Behind a round 77 mm opening in a battery's side cover sits a hand-turned cut-off knob, and this part forms the dark, closed recess round it and stops the knob after 90°. Measured from the switch shaft's axis and from four M4 threaded seats at ±33.5 mm across and ±21 mm up, the cover's inner lip lies 35.5 mm out, and the knob's 42 mm disc turns with its underside 18.2 mm out. From the disc a 13 mm stem runs inward, as does a stop blade, 6 mm long and 2 mm thick, at 15 mm radius, which reaches 3.7 mm below it. Seen from outside, the blade stands to the right of the axis at off, and turns clockwise to stand below it at on; the shaft may stand up to 0.8 mm off centre, to the right, a hand applies 2 N m, the recess gets hosed, and 40,000 a year are wanted.

Recess, screw seats and knob stop all open along one axis, so one injection moulding makes them without slides. Black PA6-GF30 is stiff enough for the stop, which takes 2 N m / 15 mm = 133 N.

The well is 78 mm square at its mouth and 18 mm deep. It is wider than the 77 mm opening, so its rim stays hidden, 0.5 mm behind the cover's lip.

The 2 mm floor lies 1.2 mm under the knob's disc. The stem's hole is 15.4 mm wide and the curved slot 4.4 mm. Both leave 1.2 mm beside stem and blade, more than the shaft's 0.8 mm error. The slot's ends lie 3 mm beyond the two end positions, half the blade's length, and so allow 90°. With the shaft 0.8 mm to the right, the lower end stops the knob 0.8 / 15 = 0.053 rad, or 3°, late.

The threaded seats are 17 mm behind the floor's face. Four pockets run down to them, so that short screws do and no separate spacers are needed. The walls are 2 mm thick throughout and have 1° of draft.

The part in build123d (millimetres):

```python
"""Switch bezel. Black well behind the cover's opening. Four screw pockets run up its walls; a slot in its floor stops the knob."""

import math
from build123d import *

CLEAR = {3: 3.4, 4: 4.5, 5: 5.5, 6: 6.6}  # clearance holes
DRAFT, ROOT_R = 1, 0.6  # mouldings
KNOB_D = 42
BEZEL, BEZEL_FLOOR, BEZEL_RIM, BEZEL_WALL, BEZEL_BLEND = (78, 78), 328, 346, 2, 1
BEZEL_SCREWS, BEZEL_POCKET, BEZEL_SEAT = [(u, v) for u in (-33.5, 33.5) for v in (-21, 21)], (17, 10), 311
KNOB_ROOM = 1.2  # under the knob's disc, and beside stem and blade, as the shaft may stand off centre
STEM_D = 13
STOP_R = 15
STOP = (6, 2)
CUT = Mode.SUBTRACT
MIDDLE = [(0, 0)]


def discs(d, z=0, at=MIDDLE, plane=Plane.XY):
    with BuildSketch(plane.offset(z)) as s:
        with Locations(*at):
            Circle(d / 2)
    return s.sketch


def rects(w, h, r=0, z=0, at=MIDDLE, plane=Plane.XY):
    with BuildSketch(plane.offset(z)) as s:
        with Locations(*at):
            RectangleRounded(w, h, r) if r else Rectangle(w, h)
    return s.sketch


def slots(length, width, z=0, at=MIDDLE, plane=Plane.XY, angle=0):
    with BuildSketch(plane.offset(z)) as s:
        with Locations(*at):
            SlotOverall(length, width, rotation=angle)
    return s.sketch


def drafted(sketch, height, angle=DRAFT, mode=Mode.ADD):
    """Extrudes a sketch, upward or (negative) downward, narrowing by the draft angle."""
    return extrude([f if height > 0 else -f for f in sketch.faces()], abs(height), taper=angle, mode=mode)


def hollow(sketch, height):
    """What a core leaves free in a moulding: drafted, and rounded at its floor."""
    with BuildPart() as p:
        drafted(sketch, height)
        fillet(p.edges().group_by(Axis.Z)[-1 if height > 0 else 0], ROOT_R)
    return p.part


def near(part, points, reach):
    """The edges whose middles lie within reach of one of the points."""
    return part.edges().filter_by(lambda e: min(math.dist(e.center(), point) for point in points) < reach)


height, rim, wall = BEZEL_FLOOR - BEZEL_SEAT, BEZEL_RIM - BEZEL_SEAT, BEZEL_WALL
with BuildPart() as p:
    for out, mode in ((wall, Mode.ADD), (0, CUT)):
        with BuildPart(mode=mode) as form:
            drafted(rects(BEZEL[0] + 2 * out, BEZEL[1] + 2 * out, 4 + out, rim), height - out - rim)
            fillet(form.edges().group_by(Axis.Z)[0], 1 + out)
            add(hollow(slots(BEZEL_POCKET[0] + 2 * out, BEZEL_POCKET[1] + 2 * out, rim, BEZEL_SCREWS), wall - out - rim))
    fillet(near(p.part, [(u, v, height - wall) for u, v in BEZEL_SCREWS], BEZEL_POCKET[1]).filter_by_position(Axis.Z, height - wall - 0.01, height - wall + 0.01), ROOT_R)
    mouths = [(u - math.copysign(BEZEL_POCKET[0] / 2, u), v, height) for u, v in BEZEL_SCREWS]
    fillet([p.edges().sort_by_distance(at)[0] for at in mouths], BEZEL_BLEND)  # the blend runs on round each pocket and up the wall
    extrude(discs(CLEAR[4], at=BEZEL_SCREWS), wall, mode=CUT)
    extrude(discs(STEM_D + 2 * KNOB_ROOM, height), -wall, mode=CUT)
    with BuildSketch(Plane.XY.offset(height)):
        Circle(STOP_R + STOP[1] / 2 + KNOB_ROOM)
        Circle(STOP_R - STOP[1] / 2 - KNOB_ROOM, mode=CUT)
        with Locations((-STOP[0] / 2, STOP[0] / 2)):
            Rectangle(KNOB_D, KNOB_D, align=(Align.MIN, Align.MAX), mode=Mode.INTERSECT)
    extrude(amount=-wall, mode=CUT)

result = p.part
```
